We need a seal between a folded steel connector box and the cast base of a robot that stands in a coating shop. IP54 is required.

Take the middle of the box's open rim as datum. The rim measures 180 × 128 mm outside, and its wall is 1.5 mm thick. It faces a flat milled pad that reaches at least 94 mm to each side, 68 mm down and 70 mm up. Four hexagon pillars, 8 mm across flats, stand inside at (±80, ±52). They carry the box and hold its rim 2.0 mm off the pad, so the seal bears no weight. The box may land a millimetre or two off its place.

The box is wired in place and comes off only for repairs. Build rate: 400 a year, one per robot.

The gap is fixed at 2.0 mm, so the material must be thicker than that and soft enough for a thin steel edge to sink in. I use 3 mm closed-cell EPDM foam, which the rim squeezes by a third; 2 mm foam would only touch. Closed cells keep water from wicking through.

The frame is 186 × 134 mm outside and 171 × 119 mm inside. Its web is 7.5 mm wide: the 1.5 mm wall with 3 mm on each side, which covers the box's scatter. The inside still clears the pillars' corners by about 0.9 mm. Outer corners have a 3 mm radius, so the overlap stays 3 mm round the box's corners.

A steel-rule die cuts it in one piece, without joints that could leak. The self-adhesive back holds it on the pad while the box is offered up.

CAD program (CadQuery, mm):

```python
"""Base rim gasket."""

import cadquery as cq

FOAM = 3
SHEET = 1.5
RIM_LAP = 3
long, wide = 180, 128

opening = (
    cq.Workplane("XY")
    .rect(long - 2 * (SHEET + RIM_LAP), wide - 2 * (SHEET + RIM_LAP))
    .extrude(FOAM)
    .edges("|Z")
    .fillet(RIM_LAP)
)

result = (
    cq.Workplane("XY")
    .rect(long + 2 * RIM_LAP, wide + 2 * RIM_LAP)
    .extrude(FOAM)
    .edges("|Z")
    .fillet(RIM_LAP)
    .cut(opening)
)
```
